- The moving slats of a bottle conveyor slide on two of these, one along each side plate. The part must also keep the chain's hinges running straight.
- Datum: conveyor centreline, and the top face of the side plate's flange.
- Flange: stainless, 3 mm thick, 1,050 mm long, from 56 mm out to an edge 32 mm from the centreline. It may be drilled.
- Chain: slats 101.6 mm wide, undersides 5 mm above the flange. Hinge barrels are 42 mm wide over both ends and reach 3.3 mm below the flange's top.
- Cross bars lie 23 mm below the flange's top.
- Load: about 75 N spread along the strip, at up to 16 m/min. Slats come onto it at one end and leave at the other.
- 5 to 40 °C, spilled product, no lubrication.
- Number: 400 a year.

Polyethylene (HDPE) slides dry against the chain and does not mind spills. It also grows: 1,050 mm × 35 K × 0.00015 = 5.5 mm. Rows of screws would make it buckle, so the section hooks round the flange's edge with 0.5 mm of play, and a single countersunk M3 at mid-length fixes it. Both ends are free to creep. The screw's head lies 1 mm below the face that the slats slide on: a flush one would stand proud and score them as the plastic wears. This makes the countersink 8.7 mm across at the top and leaves 2.3 mm of plastic under it.

The top is 5 mm thick, which puts the slats at their height. The inner leg stands 22 mm from the centreline, 1 mm clear of the hinge barrels, and goes 6.5 mm down, past their lowest point. It guides the chain sideways.

One oblique cut at each end slopes at 45° both in plan and in height, so that a slat or hinge meets a slope and not a square edge.

The section is constant, so it is bought as extruded profile, sawn with sloping ends and countersunk once.

The model, in OpenSCAD:

```openscad
/*
Wear strip. The origin is at the screw, on the flange's top face and 41 mm from
the conveyor's centreline, which lies towards +y.
*/

$fn = 96;
eps = 0.01;

BOTH = [-1, 1];
CLEAR = [[3, 3.4], [4, 4.5], [5, 5.5], [6, 6.6], [8, 9]];
CONV_HALF = 56;
PLATE_T = 3;
FLANGE = 24;
RUN = 1050;
STRIP_T = 5;
STRIP_GAP = 44;
STRIP_LEAD = 45;
FLANGE_HOLE_Y = 41;
STRIP_WEAR = 1;  // the screw's head lies this far below the slats, as the plastic wears

STRIP_SLOPE = tan(STRIP_LEAD);
STRIP_END = RUN / 2 - (CONV_HALF - FLANGE_HOLE_Y) * STRIP_SLOPE;

// At 90 degrees, each mm that the head is sunk adds 1 mm to the radius at the top.
module countersink(m, top, sunk = 0) {
    head_r = 1.12 * m + sunk;
    translate([0, 0, -eps])
        cylinder(h = top + 2 * eps, d = lookup(m, CLEAR));
    translate([0, 0, top - head_r])
        cylinder(h = head_r + eps, r1 = 0, r2 = head_r + eps);
}

// Guides the chain's hinges. It hooks round the flange and has one screw, so that it can grow when warm.
module strip_profile() {
    outer = FLANGE_HOLE_Y - CONV_HALF;
    inner = FLANGE_HOLE_Y - STRIP_GAP / 2;
    throat = outer + FLANGE + 0.5;
    under = -PLATE_T - 0.5;
    polygon([
        [outer, 0], [throat, 0], [throat, under], [throat - 6, under],
        [throat - 6, under - 3], [inner, under - 3],
        [inner, STRIP_T], [outer, STRIP_T]
    ]);
}

// Everything beyond the sloping end on side s.
module end_cutter(s) {
    normal = [s, STRIP_SLOPE, STRIP_SLOPE];
    translate([s * STRIP_END, 0, 0])
        rotate([0, acos(normal.z / norm(normal)), atan2(normal.y, normal.x)])
            translate([-100, -100, 0])
                cube([200, 200, 100]);
}

difference() {
    // the blank is a little too long, so that the slopes alone form the ends
    rotate([90, 0, 90])
        linear_extrude(height = RUN + 2, center = true)
            strip_profile();

    for (s = BOTH)  // the ends slope up and in: a lead-in for slats and hinges
        end_cutter(s);

    countersink(3, STRIP_T, STRIP_WEAR);
}
```
